Two sprung wheel arms, one on each side of a robot, hinge on a single axis through its frame. Design the bar that they turn on. Datum: the robot's middle.

- Frame: two 8 mm side plates, inner faces at ±190, with 25 mm holes reamed in line.
- Outside each plate runs an arm with a 114 long hub and plain bushes of 25 mm bore. The bushes' flanges add 1.5 at each end of the hub.
- The arms rock between 4 degrees down and 5 degrees up and must not bind.
- A 36 mm washer keeps each arm on, and must come off with ordinary tools.
- Each arm bends the bar by up to 240 N m at the plate's outer face.
- Wet floors, little maintenance; 100 a year.

One bar right through the frame lines up both hinges by itself and needs no welded stubs.

Bending sets the material. At 240 N m a 25 mm bar sees 157 MPa, which C45 carries well. A 20 mm bar would see 306 MPa, close to yield.

The length follows from the stack. Each arm ends at 198 + 1.5 + 114 + 1.5 = 315 mm. The bar ends at 315.5, so the washers tighten on the bar and leave each arm 0.5 mm of end play. It is 631 mm long in all.

Normalised bar is faced and drilled at both ends, with M8 threads 18 mm deep for the washers' screws. It is then ground to 24.96 mm, a running fit in bushes and plates, and zinc plated against the wet. A 1 mm chamfer at each end leads it through the bushes.

The model, in build123d:

```python
"""Pivot bar."""

from build123d import *

PLATE = 8
BAY = 190  # half the room between the side plates
PIVOT_D = 25
BUSH_WALL = 1.5
SWING_TUBE_L = 114
PIVOT_HALF = BAY + PLATE + SWING_TUBE_L + 2 * BUSH_WALL + 0.5
FIT = 0.04
PITCH = {2: 0.4, 2.5: 0.45, 3: 0.5, 4: 0.7, 5: 0.8, 6: 1, 8: 1.25, 10: 1.5, 14: 2, 16: 1, 22: 1, 25: 1.5}
TAP_DRILL = {2: 1.6, 2.5: 2.05, 3: 2.5, 4: 3.3, 5: 4.2, 6: 5, 8: 6.8, 10: 8.5}
UP = (Align.CENTER, Align.CENTER, Align.MIN)
CUT = Mode.SUBTRACT
ORIGIN = [(0, 0)]


def facing(origin, way, x_dir=None):
    return Plane(origin=origin, z_dir=way, x_dir=x_dir or ((0, 1, 0) if abs(way[0]) > 0.9 else (1, 0, 0)))


def rod(d, z0, z1, at=ORIGIN, on=Plane.XY, mode=Mode.ADD):
    with Locations(*[on.location * Pos(x, y, min(z0, z1)) for x, y in at]):
        Cylinder(d / 2, abs(z1 - z0), align=UP, mode=mode)


def bore(d, z0, z1, at=ORIGIN, on=Plane.XY):
    rod(d, z0, z1, at, on, CUT)


def tapped(m, depth, at=ORIGIN, on=Plane.XY):
    """Blind threads into the face `on`, each with its tap drill's run-out."""
    bore(m, 0, -depth, at, on)
    bore(TAP_DRILL[m], 0, -depth - 2.5 * PITCH[m], at, on)


def half_section(profile):
    """Radius and height of each corner of a turned piece, from (diameter, z) or (diameter, z, chamfer)."""
    corners, points = [Vector(p[0] / 2, p[1]) for p in profile], []
    for k, (p, here) in enumerate(zip(profile, corners)):
        ends = [here + (to - here).normalized() * p[2] for to in (corners[k - 1], corners[(k + 1) % len(corners)])] if len(p) > 2 else [here]
        points += [(e.X, e.Y) for e in ends]
    return points


def turned(profile, on=Plane.XY, mode=Mode.ADD):
    with BuildSketch(Plane(on.origin, on.x_dir, -on.y_dir)) as section:
        Polygon(*half_section(profile), align=None)
    revolve(section.sketch, Axis(on.origin, on.z_dir), mode=mode)


PIVOT_BAR = [(0, -PIVOT_HALF), (PIVOT_D - FIT, -PIVOT_HALF, 1), (PIVOT_D - FIT, PIVOT_HALF, 1), (0, PIVOT_HALF)]

with BuildPart() as bar:
    turned(PIVOT_BAR)
    for s in (-1, 1):
        tapped(8, 18, on=facing((0, 0, s * PIVOT_HALF), (0, 0, s)))

result = bar.part
```
